- A live screen cast into an epoxy busbar bushing, round the bottom of the inner cone that a coupler or plug enters. A little air can stay at that bottom, and the screen must keep the electric field off it.
- Datum: the cone's floor; z runs toward the mouth.
- Cone: 40 mm in diameter at the floor, 42.6 mm at z 6.
- Conductor: a 20 mm nose from z -6 to the floor, behind it a 28 mm shoulder. The screen is joined to it there and is at its voltage.
- Resin outside: tapers from 84 mm diameter at z 18 to 52 mm at z -25, with insulating gas beyond.
- 12 kV system, 75 kV impulse.
- The resin must flow all round the screen without trapping air.
- It carries no current worth counting and no load.
- Six in each unit, 3,600 a year.

Air at the cone's floor breaks down long before resin does. If metal at the conductor's voltage surrounds it, there is almost no field across it. So the screen is a cup that starts behind the floor, at z -6, and reaches 6 mm in front of it.

Its inside is 53 mm at the rim, which leaves 5.2 mm of resin to the cone.

I spin it from 1 mm brass. The shape is round and shallow, spinning needs only a simple former, and brass both forms well and solders to the copper nose. Its wall tapers, so it comes off the former.

The corner has a 5 mm radius inside and 6 mm outside, because a sharp live edge would raise the field in the resin. Tumbling smooths the rim for the same reason.

A 20.1 mm hole centres the cup on the nose with 0.05 mm all round for solder, and its floor rests on the shoulder.

CAD program (FreeCAD, mm):

```python
"""Port cup. Here the cone's floor lies at z -46, not at 0; z runs toward the mouth."""

import FreeCAD as App
import Part
from FreeCAD import Vector

PORT_CONE = (60, 40, 46)

PORT_NOSE = (20, -PORT_CONE[2] - 6)
CUP_T, CUP_BEND, CUP_HOLE = 1, 5, PORT_NOSE[0] + 0.1
CUP_INSIDE = [(26.5, -PORT_CONE[2] + 6), (25.5, PORT_NOSE[1] + CUP_T), (CUP_HOLE / 2, PORT_NOSE[1] + CUP_T)]

rim, corner, hole = [Vector(x, 0, z) for x, z in CUP_INSIDE]

# Outward directions of the wall, the floor and the middle of the bend
wall = corner - rim
out = Vector(-wall.z, 0, wall.x).normalize()
down = Vector(0, 0, -1)
middle = (out + down).normalize()

# Both faces of the sheet bend about the same centre
centre = Vector(corner.x - CUP_BEND * (1 + out.z) / out.x, 0, corner.z + CUP_BEND)


def bend(radius):
    """The start, middle and end of the bend, from the wall to the floor."""
    return [centre + way * radius for way in (out, middle, down)]


inner = bend(CUP_BEND)
outer = bend(CUP_BEND + CUP_T)
rim_outside = rim + out * CUP_T
hole_outside = hole + down * CUP_T

section = Part.Face(Part.Wire([
    Part.LineSegment(rim, inner[0]).toShape(),
    Part.Arc(*inner).toShape(),
    Part.LineSegment(inner[2], hole).toShape(),
    Part.LineSegment(hole, hole_outside).toShape(),
    Part.LineSegment(hole_outside, outer[2]).toShape(),
    Part.Arc(*outer[::-1]).toShape(),
    Part.LineSegment(outer[0], rim_outside).toShape(),
    Part.LineSegment(rim_outside, rim).toShape(),
]))

cup = section.revolve(Vector(0, 0, 0), Vector(0, 0, 1), 360)

result = cup
Part.show(result)
```
